The bridge carries a fused switch's spring drive on the flank of its mounting pan. Datum is the rotor axis on that flank: x toward the busway, y toward the far end, z outward.

The pan is flat from x = 76, with 5.5 mm holes at x 86 and 112, y ±38. A 10 mm post on the axis carries rotor arm, cam and crank; another at (-42.4, 1.4) stops the crank. Inside, 26 mm buffers sit on 10 mm posts at (-54.3, -7.7) and (38, -39.5). The arm's tab, 36 x 3 mm, inner face at radius 42.5, passes inward and swings from 232 to 270 degrees.

The main spring, 21 mm across, thrusts 14 N/mm x 34 mm = 480 N toward +x at z 16.9, ending at x 126. Its 12 x 3 mm rod runs through, rocking 20 degrees each way. The handle spring pulls 150 N from radius 82, 250 degrees, z 38. 2,000 a year.

The main spring pushes its seat one way and, through the cam, the axis post the other way. I put both on one plate, so the 480 N closes within it and does not load the pan's screws.

The plate is 3 mm S355MC, laser cut, with two flanges bent up, then zinc plated. This cold-forming grade bears the 3 mm inner radius of the bends; plain S355 may crack there. The seat is flat from z 6 to 30, so the spring, which spans 6.4 to 27.4, misses the bend. If only 40 mm of its width worked, the bend would see 480 x 15.4 / 60 = 123 MPa. The rod's slot is 15.6 x 4 mm, because a 12 mm rod tilted 20 degrees through 3 mm needs 13.9 mm.

A 24 mm wide post holds the handle spring: 150 x 36.5 / 36 = 152 MPa at its foot. A window leaves a 3 mm square bar for the hook.

An 11 mm wide arc slot clears the swinging tab. The rivet holes are countersunk, so that tails finish flush.

The part in build123d (millimetres):

```python
"""Bridge."""

from math import atan2, cos, degrees, hypot, radians, sin
from build123d import *

PLATE = 3
CLEAR5 = 5.5
PIN = 8
POST = 10
O, SIDES = Location(), (1, -1)


def polar(r, angle, about=(0, 0)):
    return about[0] + r * cos(radians(angle)), about[1] + r * sin(radians(angle))


def turned(points, angle):
    return [polar(hypot(x, y), degrees(atan2(y, x)) + angle) for x, y in points]


THROW = 120
ROTOR_THROW = 38
SPACER = 6
PAN_HALF = 130
ARM_A, CAM_A, CRANK_A = (PAN_HALF + PLATE + SPACER + k * (PLATE + 0.2) for k in range(3))
RISER_TURN = 15
RISER_HALF = 24
TOP_STOP, = turned([(31, RISER_HALF + POST / 2)], RISER_TURN + THROW)
ANCHOR = 126
RETURN_A = 168
RETURN_R = 82
RETURN_TURN = 250
BRIDGE_SCREWS = [(x, s * 38) for x in (86, 112) for s in SIDES]
TAIL_STEP = 1.9
ROTOR_R = 36
ROTOR_T = 13
ROTOR_W = 50
ROTOR_FACE = ROTOR_R + ROTOR_T / 2
BUFFER_D = 26
BUFFERS = [turned([(ROTOR_FACE - 3, s * (ROTOR_W + BUFFER_D) / 2)], turn)[0] for s, turn in ((-1, 270 - ROTOR_THROW), (1, 270))]


def rect(x0, y0, x1, y1, r=0):
    return [(x0, y0, r), (x1, y0, r), (x1, y1, r), (x0, y1, r)]


def tongue(x0, x1, length, r=0):
    return [(x0, 0), (x1, 0), (x1, length, r), (x0, length, r)]


def sized(points, d):
    return [(x, y, d) for x, y in points]


def pad(place, amount, outline, holes=(), taper=0, mode=Mode.ADD):
    """Extrudes an outline of (x, y) or (x, y, corner radius), with holes (x, y, d)."""
    with BuildSketch() as sketch:
        Polygon(*[p[:2] for p in outline], align=None)
        for x, y, r in (p for p in outline if any(p[2:])):
            fillet(sketch.vertices().sort_by_distance((x, y, 0))[0], r)
        for x, y, d in holes:
            with Locations((x, y)):
                Circle(d / 2, mode=Mode.SUBTRACT)
    extrude(place * sketch.face(), amount, dir=Plane(place).z_dir, taper=taper, mode=mode)


def cut(place, amount, outline, taper=0):
    pad(place, amount, outline, taper=taper, mode=Mode.SUBTRACT)


def flange(place, turn, at, angle, t, outline, holes=(), r=None):
    """Bends a flange off the edge y = at of the turned sheet, along the outline's first side, and returns its place."""
    centre = t + (r or t) if angle > 0 else -(r or t)
    axis = place * Rot(Z=turn) * Pos(0, at, centre)
    root = Wire.make_polygon([(x, 0, z - centre) for x, z, _ in rect(outline[0][0], 0, outline[1][0], t)])
    revolve(axis * Face(root), Axis(axis.position, Plane(axis).x_dir * angle), abs(angle))
    place = axis * Rot(X=angle) * Pos(0, 0, -centre)
    pad(place, t, outline, holes)
    return place


def rivet_holes(points, z, d=PIN):
    """Countersunk at the face z, so that the tails are upset flush."""
    with Locations(*[Pos(x, y, z) * Rot(X=0 if z else 180) for x, y in points]):
        CounterSinkHole((d - TAIL_STEP) / 2, (d - TAIL_STEP) / 2 + 1, PLATE, 90)


def arc(r, start, sweep):
    return Edge.make_three_point_arc(*[polar(r, start + sweep * k / 2) for k in range(3)])


def arc_slot(r, start, sweep, d, slack=0, place=O):
    """Lets a pin of d run through sweep, with slack to each side."""
    short = degrees(slack / r)
    with BuildSketch() as sketch:
        SlotArc(arc(r, start + short, sweep - 2 * short), d + 2 * slack)
    extrude(place * sketch.sketch, PLATE, dir=(0, 0, 1), mode=Mode.SUBTRACT)


def spring_window(place):
    """Leaves a square bar along the edge x = 0, for a hook of the handle spring."""
    cut(place, PLATE, rect(-PLATE - 12, -7, -PLATE, 7, 3))


def side_plate(outline, screws, inside):
    """Carries a rotor arm, whose tab reaches in through the slot, and the rotor's two buffers."""
    pad(O, PLATE, outline, sized(screws, CLEAR5))
    arc_slot(ROTOR_FACE + 4.2, 243 - ROTOR_THROW, ROTOR_THROW + 54, 11)
    rivet_holes([(0, 0)], inside, POST)
    rivet_holes(BUFFERS, PLATE - inside, POST)


w, edge, eye = 52, RETURN_R - 1.5 * PLATE, RETURN_A - PAN_HALF - 2 * PLATE
root = turned([(edge, PLATE / 2 - 24), (edge, PLATE / 2)], RETURN_TURN)
with BuildPart() as p:
    side_plate([(-70, -20, 20), *root, (45, -58, 20), (70, -w, 20), (ANCHOR - PLATE, -w), (ANCHOR - PLATE, w), (-70, w, 50)], BRIDGE_SCREWS, 0)
    rivet_holes([TOP_STOP], 0, POST)
    seat = flange(O, -90, ANCHOR - PLATE, 90, PLATE, tongue(-w, w, 24, 5))
    cut(seat * Pos(0, CRANK_A - PAN_HALF - 1.5 * PLATE), PLATE, rect(-7.8, -2, 7.8, 2))
    post = flange(O, RETURN_TURN - 90, edge, 90, PLATE, tongue(-PLATE / 2, 24 - PLATE / 2, eye + 12, 2))
    spring_window(post * Pos(-PLATE / 2, eye) * Rot(Z=180))

result = p.part
```
